This link joins a 20 kg robot's shoulder and elbow, whose level axes lie 680 mm apart. Measure y outwards from the robot's middle plane. The shoulder gearbox's output is 132 mm across, its face at y = 170, with nine M12 threads on a 100 mm circle; the elbow's is 104 mm, at y = 133, with nine M8 on 80 mm. With the link upright, each circle has a thread straight forward and a hole for an 8 mm dowel straight back. Old grease leaves each gearbox through the middle of its output, across from its nipple. The turret's joint face is at y = 130, the elbow housing's at y = 100. Travel from −110° to +150° ends on two turret buffers, 26 mm across, 107 mm from the shoulder's axis at y = 149 to 172, 131° back and 171° forward of upright. The link holds the elbow's two 14 mm stop pins, 128 mm below its axis and 32° forward of that, rooted at y = 104, and an 86 × 202 mm cable plate at y = 238, centred 57 mm forward and 300 mm up. Six M5 screws hold that plate, 70 mm apart across it and 78 mm along it; an M6 earth screw sits 61 mm forward of its centre. The hubs' covers, 156 and 124 mm across, have four M5 screws each, on 143 and 111 mm circles. With the link upright and the forearm level, the neighbours' 6 mm notches for the zero gauge stand 50° below forward at the shoulder and 10° at the elbow. Driven onto a shoulder buffer at peak torque, it takes 3,350 N m there; 300 a year.

Stiffness counts here, not strength. A closed box about 190 × 96 mm with 8 mm walls and rounded corners has a section modulus near 180,000 mm³, so even the full 3,350 N m would give only 3,350,000 / 180,000 = 19 MPa. Aluminium would also hold, but it would bend more than twice as far. At 300 a year, a sand casting in ductile iron with one core gives the box and both hubs in one piece.

Each hub is a boss with a 4 mm deep seat for its gearbox. The screws go in from outside, through floors 26 and 22 mm thick. A trough round each boss makes room for the gearbox. In the shoulder's trough stands a stop lug 24° wide, which meets each buffer 2° after the end of travel.

Between the troughs the core needs support and a way out, so I put a 54 × 170 mm window where the cable plate will close it. Two blocks under the elbow take the stop pins. Between the hubs the box bows forward by about 60 mm.

The part in CadQuery (millimetres):

```python
"""Lower arm."""

import math
import cadquery as cq

PITCH = {3: 0.5, 4: 0.7, 5: 0.8, 6: 1, 8: 1.25, 10: 1.5, 12: 1.75, 16: 2}  # metric coarse threads
TAP_DRILL = {3: 2.5, 4: 3.3, 5: 4.2, 6: 5, 8: 6.8, 10: 8.5, 12: 10.2}
CLEARANCE = {3: 3.4, 4: 4.5, 5: 5.5, 6: 6.6, 8: 9, 10: 11, 12: 13.5, 16: 18}
DRILL_POINT = 140
STOCK = 3  # on the machined faces of castings
DRAFT = 1.5
SLOPE = math.tan(math.radians(DRAFT))
PRINT = 24  # length of the cores' prints
LEAD_IN = 0.6  # chamfer at the mouth of each seat


def facing(way, x=0, y=0, z=0):
    """The plane through a point that looks along way: "+y" or "-y"."""
    return cq.Plane((x, y, z), (1, 0, 0), (0, 1 if way == "+y" else -1, 0))


def offset(at, distance):
    """The plane at, moved along its normal."""
    return cq.Plane(at.origin + at.zDir * distance, at.xDir, at.zDir)


def polar(radius, angle):
    return radius * math.cos(math.radians(angle)), radius * math.sin(math.radians(angle))


def ring(circle, count, start=0):
    """Evenly spaced spots on a bolt circle."""
    return [polar(circle / 2, start + 360 * k / count) for k in range(count)]


CENTRE = [(0, 0)]


class Bore:
    """Stepped round seats under the plane at: (diameter, depth), widest first. Depth 0 is a spot face; metal up to above over the plane goes too."""

    def __init__(self, at, steps, above=STOCK + 1):
        self.at, self.steps, self.above = at, steps, above


class Pocket:
    """A rectangle with round corners, cut to depth under the plane at; depth 0 only faces it."""

    def __init__(self, at, width, height, corner, depth=0, above=STOCK + 1):
        self.at, self.width, self.height, self.corner = at, width, height, corner
        self.depth, self.above = depth, above


class Holes:
    """Holes at spots of the plane at. kind: "drilled", "reamed" or "tapped" (d and depth are then the thread's)."""

    def __init__(self, at, spots, d, depth, kind="drilled", through=True):
        self.at, self.spots, self.d, self.depth = at, spots, d, depth
        self.kind, self.through = kind, through


def tapped(at, spots, size, depth, through=False):
    return Holes(at, spots, size, depth, "tapped", through)


def cleared(at, spots, size, depth):
    return Holes(at, spots, CLEARANCE[size], depth)


def reamed(at, spots, d, depth):
    return Holes(at, spots, d, depth, "reamed", False)


def zero_notch(y, z, radius, angle, wide=6, deep=8):
    """A notch in a rim, down to radius; angle runs from +x toward +z. A gauge key lies in the notches of both links at the joint's zero."""
    u, v = polar(radius + wide + 1, angle)
    along_x, along_z = polar(1, angle)
    at = cq.Plane((u, y, z + v), (along_x, 0, along_z), (0, -1, 0))
    return Pocket(at, 2 * wide + 2, wide, wide / 2 - 0.1, deep, above=1)


class Reducer:
    """A closed reducer: its flange seats on z = 0, and the output face is at z = out_at."""

    def __init__(self, out, out_at, out_spots):
        self.out, self.out_at, self.out_spots = out, out_at, out_spots


ARM = 680  # shoulder to elbow
REDUCER_2 = Reducer(out=132, out_at=40, out_spots=ring(100, 9))
REDUCER_3 = Reducer(out=104, out_at=33, out_spots=ring(80, 9))
DOWEL = (8, 20)
ELBOW_PIN = (14, 22)  # diameter, depth of its socket
PILOT = 4  # depth of the reducers' output seats


def dowel_spot(reducer):
    """On the output's bolt circle, between two bolts."""
    return [(-round(math.hypot(*reducer.out_spots[0])), 0)]


JOINT_2_Y = 130
LUG_2_HALF = 12
ZERO_2, ZERO_3 = (126.5, -50), (92, -10)  # zero notches of shoulder and elbow: radius, angle
ARM_PARTING = 152
ARM_ROWS = [(-30, -80, 94, 144, 196), (30, -82, 127, 141, 216), (100, -64, 143, 140, 228), (160, -52, 148, 140, 232), (260, -39, 152, 140, 236), (360, -31, 150, 140, 236),
            (465, -29, 138, 138, 228), (545, -32, 122, 133, 214), (620, -44, 104, 127, 196), (684, -56, 84, 124, 170)]
ARM_FULL, ARM_WALL = (4, 6), 8
HUB_2_OUT, HUB_3_OUT, BOLT_2_Y, BOLT_3_Y = 222, 180, 196, 155  # outer faces and the floors of the bolt wells
HUB_2 = [(129.5, 133), (130, ARM_PARTING, 150), (129, 184, 40), (100, 212, 30), (82, HUB_2_OUT + STOCK)]  # radius, y
HUB_3 = [(95, 103), (96.2, ARM_PARTING, 100), (95.9, 163, 12), (66, HUB_3_OUT + STOCK)]
TROUGH_2, TROUGH_3 = [(76, 190), (106, 190, 6), (122.5, 175, 8), (123, 133)], [(60, 157), (80, 157, 5), (88, 148, 6), (88.5, 103)]  # room for the reducers round the bosses
JOINT_3_Y = 100
OUT_2_Y, OUT_3_Y = JOINT_2_Y + REDUCER_2.out_at, JOINT_3_Y + REDUCER_3.out_at
LUG_2, LUG_2_RIB = (97, 146, 198), (72, 166)  # stop lug in the shoulder's trough: inside radius, from y, to y; its rib to the boss
STOP_PAD, STOP_PAD_Y, STOP_R, STOP_ANGLES = (38, 28), 104, 128, (0, 32)  # two stop blocks under the elbow, degrees forward of straight down
ARM_WINDOW_AT, ARM_WINDOW, ARM_COVER = (57, 238, 300), (54, 170), (86, 202)  # core window in the outer side; its cover carries the trunks' clips
ARM_COVER_SPOTS = [(i * 35, j * 78) for i in (-1, 1) for j in (-1, 0, 1)]
ARM_EARTH_BOSS = (118, 26)  # x, diameter
HUB_2_COVER, HUB_2_SPOTS, HUB_3_COVER, HUB_3_SPOTS = 156, ring(143, 4, 45), 124, ring(111, 4, 45)
WELL_MARGIN = 18  # the covers' faces are so much wider, and run out of the hubs without a ridge
OUT_2_SEAT = Bore(facing("-y", y=OUT_2_Y - PILOT), [(158, 0), (REDUCER_2.out, PILOT)])
OUT_3_SEAT = Bore(facing("-y", y=OUT_3_Y - PILOT, z=ARM), [(126, 0), (REDUCER_3.out, PILOT)])
STOP_SPOTS = [polar(STOP_R, angle - 90) for angle in STOP_ANGLES]
STOP_FACES = [Bore(facing("-y", x, STOP_PAD_Y, ARM + z), [(47, 0)]) for x, z in STOP_SPOTS]
STOP_HOLES = reamed(facing("-y", y=STOP_PAD_Y, z=ARM), STOP_SPOTS, *ELBOW_PIN)
ARM_DOWELS = [reamed(offset(seat.at, -PILOT), dowel_spot(reducer), DOWEL[0], DOWEL[1] / 2) for seat, reducer in ((OUT_2_SEAT, REDUCER_2), (OUT_3_SEAT, REDUCER_3))]
ARM_NOTCHES = [zero_notch(HUB_2[0][1], 0, *ZERO_2), zero_notch(HUB_3[0][1], ARM, *ZERO_3)]
WELL_2 = Bore(facing("+y", y=HUB_2_OUT), [(HUB_2_COVER + WELL_MARGIN, 0), (128, HUB_2_OUT - BOLT_2_Y)], above=7)
WELL_3 = Bore(facing("+y", y=HUB_3_OUT, z=ARM), [(HUB_3_COVER + WELL_MARGIN, 0), (100, HUB_3_OUT - BOLT_3_Y)], above=22)
OUT_2_HOLES = cleared(facing("+y", y=BOLT_2_Y), REDUCER_2.out_spots, 12, BOLT_2_Y - OUT_2_Y)
OUT_3_HOLES = cleared(facing("+y", y=BOLT_3_Y, z=ARM), REDUCER_3.out_spots, 8, BOLT_3_Y - OUT_3_Y)
GREASE_WAYS = [Holes(holes.at, CENTRE, TAP_DRILL[6], holes.depth + PILOT) for holes in (OUT_2_HOLES, OUT_3_HOLES)]  # across each reducer from its nipple
GREASE_OUTLETS = [tapped(hole.at, CENTRE, 6, 10) for hole in GREASE_WAYS]
HUB_2_HOLES = tapped(WELL_2.at, HUB_2_SPOTS, 5, 10)
HUB_3_HOLES = tapped(WELL_3.at, HUB_3_SPOTS, 5, 10)
ARM_PAD = Pocket(facing("+y", *ARM_WINDOW_AT), ARM_COVER[0] + 14, ARM_COVER[1] + 14, 20)
ARM_COVER_HOLES = tapped(ARM_PAD.at, ARM_COVER_SPOTS, 5, 15, through=True)
ARM_EARTH_FACE = Bore(facing("+y", ARM_EARTH_BOSS[0], *ARM_WINDOW_AT[1:]), [(ARM_EARTH_BOSS[1] + 4, 0)])
ARM_EARTH_HOLE = tapped(ARM_EARTH_FACE.at, CENTRE, 6, 18, through=True)
UPRIGHT = cq.Plane((0, 0, 0), (0, 0, 1), (0, 1, 0))  # lofts that rise, parted across y


def section(x, y0, y1, z0, z1, n, mid, slope):
    """The outline across X at x: y0 to y1 wide at height mid, z0 to z1 high. n (above, below): 2 an ellipse, 6 nearly square. Both halves lean in from mid by slope."""
    y, half, edges = (y0 + y1) / 2, (y1 - y0) / 2, []
    for high, power in zip((z1 - mid, z0 - mid), n):
        lean = min(slope * abs(high), 0.6 * half)
        turns = [k * math.pi / 400 for k in range(401)]
        rise = [abs(math.sin(t)) ** (2 / power) if 0 < k < 400 else 0 for k, t in enumerate(turns)]
        fine = [cq.Vector(x, y + (half - lean * r) * math.copysign(abs(math.cos(t)) ** (2 / power), math.cos(t)), mid + high * r) for t, r in zip(turns, rise)]
        run = [0]
        for a, b in zip(fine, fine[1:]):
            run.append(run[-1] + (b - a).Length)
        points, i = [fine[0]], 0
        for k in range(1, 12):
            s = run[-1] * k / 12
            while run[i + 1] <= s:
                i += 1
            points.append(fine[i] + (fine[i + 1] - fine[i]) * ((s - run[i]) / (run[i + 1] - run[i])))
        points.append(fine[-1])
        ways = [cq.Vector(0, -lean, way * high).normalized() * (run[-1] / 12) for way in (1, -1)]
        edges.append(cq.Edge.makeSpline(points, tangents=ways, parameters=list(range(13)), scale=False))
    return cq.Wire.assembleEdges(edges)


def even(rows):
    """Rows at even steps, on curves that pass through the given ones and never overshoot them."""
    flat = [(*r[:5], *r[5], r[6]) for r in rows]
    steps = [math.hypot(b[0] - a[0], max(abs(v - u) for u, v in zip(a[1:5], b[1:5]))) for a, b in zip(flat, flat[1:])]
    rates = [[(v - u) / h for u, v in zip(a, b)] for a, b, h in zip(flat, flat[1:], steps)]
    slopes = [rates[0], *([2 * p * q / (p + q) if p * q > 0 else 0 for p, q in zip(a, b)] for a, b in zip(rates, rates[1:])), rates[-1]]
    out, count = [], min(max(round(sum(steps) / 24), 12), 28)
    for i in range(count):
        s, k = i * sum(steps) / (count - 1), 0
        while k < len(steps) - 1 and s > steps[k]:
            s, k = s - steps[k], k + 1
        t, h = s / steps[k], steps[k]
        r = [(1 + 2 * t) * (1 - t) ** 2 * a + t * (1 - t) ** 2 * h * p + t * t * (3 - 2 * t) * b + t * t * (t - 1) * h * q for a, b, p, q in zip(flat[k], flat[k + 1], slopes[k], slopes[k + 1])]
        out.append((*r[:5], (r[5], r[6]), r[7]))
    return out


def flowing(rows, wall, at):
    """A smooth solid along X through rows (x, y0, y1, z0, z1, fullness, parting), drafted from the parting; with wall, the room inside it."""
    def rate(rows, k, i):
        a, b = rows[max(k - 1, 0)], rows[min(k + 1, len(rows) - 1)]
        return (b[i] - a[i]) / (b[0] - a[0])

    rows = even([(r[0], *(r[i] + wall * math.hypot(1, rate(rows, k, i)) * (1 if i % 2 else -1) for i in range(1, 5)), *r[5:]) for k, r in enumerate(rows)])
    steep = [min(math.hypot(1, max(abs(rate(rows, k, 1)), abs(rate(rows, k, 2)))), 4) for k in range(len(rows))]
    return cq.Solid.makeLoft([section(*r, SLOPE * s).moved(cq.Location(at)) for r, s in zip(rows, steep)])


def outline(points):
    """A polygon; a third number rounds that corner."""
    corners = [point[:2] for point in points]
    shape = cq.Sketch().polygon([*corners, corners[0]])
    for u, v, *radius in points:
        if radius:
            shape = shape.reset().vertices(cq.selectors.NearestToPointSelector((u, v, 0))).fillet(radius[0])
    return shape.reset()


def plate(width, height, corner, angle=0):
    return cq.Sketch().rect(width, height, angle).vertices().fillet(corner).reset()


def sector(inner, outer, start, end, corner):
    return (
        cq.Sketch()
        .circle(outer)
        .circle(inner, mode="s")
        .polygon([(0, 0), polar(2 * outer, start), polar(2 * outer, end), (0, 0)], mode="i")
        .vertices()
        .fillet(corner)
        .reset()
    )


def spun(points, at):
    """A round solid about the normal of at, from (radius, height, rounding); closed along the axis."""
    points = [*([(0, points[0][1])] if points[0][0] else []), *points, *([(0, points[-1][1])] if points[-1][0] else [])]
    solid = cq.Workplane("XZ").placeSketch(outline(points)).revolve(360, (0, 0, 0), (0, 1, 0))
    return solid.val().moved(cq.Location(at))


def raised(sketch, at, height, edge=0, draft=DRAFT):
    """A sketch raised from the plane at with draft, its far edge rounded."""
    solid = cq.Workplane("XY").placeSketch(sketch).extrude(height, taper=draft)
    if edge:
        solid = solid.faces(">Z").edges().fillet(edge)
    return solid.val().moved(cq.Location(at))


def boss(d, at, height, edge=0):
    """A round boss or core print with draft."""
    return spun([(d / 2, 0), (d / 2 - SLOPE * height, height, *([edge] if edge else []))], at)


def seat_profile(bore):
    """(radius, height) down a Bore, with the lead-in of each seat."""
    d, mouth = bore.steps[0]
    points = [(d / 2, bore.above), (d / 2, -mouth)]
    for d, depth in bore.steps[1:]:
        points += [(d / 2 + LEAD_IN, -mouth), (d / 2, -mouth - LEAD_IN), (d / 2, -depth)]
        mouth = depth
    return points


def drill_depth(holes):
    """How deep the drill's full diameter goes."""
    return holes.depth + (2 * PITCH[holes.d] if holes.kind == "tapped" else 1)


def drill_size(holes):
    return TAP_DRILL[holes.d] if holes.kind == "tapped" else round(holes.d - (0.2 if holes.d <= 13 else 0.5), 1)


def drill_point(d):
    return d / 2 / math.tan(math.radians(DRILL_POINT / 2))


def hole_profile(holes):
    r = holes.d / 2
    points = [(r, 0), (r, -holes.depth)]
    if not holes.through:
        drill, deep = drill_size(holes), drill_depth(holes)
        points += [(drill / 2, -holes.depth), (drill / 2, -deep), (0, -deep - drill_point(drill))]
    return points


def cuts(f):
    """The solids that a feature takes out of a piece."""
    if isinstance(f, Bore):
        solids = [spun(seat_profile(f), f.at)]
    elif isinstance(f, Pocket):
        solids = [raised(plate(f.width, f.height, f.corner), offset(f.at, -f.depth), f.depth + f.above, draft=0)]
    else:
        hole = spun(hole_profile(f), cq.Plane.XY())
        solids = [hole.moved(cq.Location(f.at) * cq.Location((x, y, 0))) for x, y in f.spots]
    return cq.Workplane("XY").newObject(solids)


ARM_CUTS = [OUT_2_SEAT, OUT_3_SEAT, *ARM_DOWELS, *ARM_NOTCHES, *STOP_FACES, STOP_HOLES, WELL_2, WELL_3, OUT_2_HOLES, OUT_3_HOLES, *GREASE_WAYS, *GREASE_OUTLETS, HUB_2_HOLES, HUB_3_HOLES, ARM_PAD, ARM_COVER_HOLES, ARM_EARTH_FACE, ARM_EARTH_HOLE]
HUB_2_AXIS, HUB_3_AXIS = facing("+y"), facing("+y", z=ARM)


def beam(wall=0):
    return flowing([(*row, ARM_FULL, ARM_PARTING) for row in ARM_ROWS[bool(wall):]], wall, UPRIGHT)


def lower_arm_pattern():
    pattern = cq.Workplane(obj=beam()).union(spun(HUB_2, HUB_2_AXIS)).union(spun(HUB_3, HUB_3_AXIS))
    for face, angle in zip(STOP_FACES, STOP_ANGLES):
        root = offset(face.at, STOP_PAD_Y - ARM_PARTING + 6)
        pattern = pattern.union(raised(plate(*STOP_PAD, 6, angle), root, ARM_PARTING - 6 - STOP_PAD_Y + STOCK, edge=2))
    pattern = pattern.union(raised(plate(ARM_COVER[0] + 10, ARM_COVER[1] + 10, 24), offset(ARM_PAD.at, -18), 18 + STOCK))
    pattern = pattern.union(boss(ARM_EARTH_BOSS[1], offset(ARM_EARTH_FACE.at, -16), 16 + STOCK))
    for well, floor in ((WELL_2, BOLT_2_Y), (WELL_3, BOLT_3_Y)):
        top = well.at.origin.y + 20
        pattern = pattern.cut(boss(well.steps[1][0] - 2 * STOCK, facing("-y", y=top, z=well.at.origin.z), top - floor - STOCK, edge=3))
    return pattern


def lower_arm_prints():
    """At both troughs and at the window."""
    return [*(boss(2 * trough[-1][0], facing("-y", y=trough[-1][1], z=z), PRINT) for trough, z in ((TROUGH_2, 0), (TROUGH_3, ARM))),
            raised(plate(ARM_WINDOW[0] + 2, ARM_WINDOW[1] + 2, 20), offset(ARM_PAD.at, -24), 24 + STOCK + PRINT)]


def lower_arm_core():
    """The beam's room, and the trough round each hub's boss."""
    hubs = ((TROUGH_2, HUB_2_AXIS, OUT_2_Y, HUB_2_COVER), (TROUGH_3, HUB_3_AXIS, OUT_3_Y, HUB_3_COVER))
    core = cq.Workplane(obj=beam(ARM_WALL))
    for trough, axis, seat, cover in hubs:
        (r, floor), face = trough[0], seat - PILOT - STOCK
        core = core.union(spun([(0, floor), *trough[1:]], axis))
        core = core.cut(spun([(r, face, 2), (r + 1, floor + 1), (cover / 2 + 15, floor + 5), (cover / 2 + 17, 250)], axis))
    for inner, start in (LUG_2[:2], LUG_2_RIB):
        lug = sector(inner, TROUGH_2[-1][0] + 5, 90 - LUG_2_HALF, 90 + LUG_2_HALF, 2)
        core = core.cut(raised(lug, facing("-y", y=LUG_2[2]), LUG_2[2] - start, draft=0))
    for core_print in lower_arm_prints():
        core = core.union(core_print)
    return core


casting = lower_arm_pattern().cut(lower_arm_core())
for feature in ARM_CUTS:
    casting = casting.cut(cuts(feature))

result = casting
```
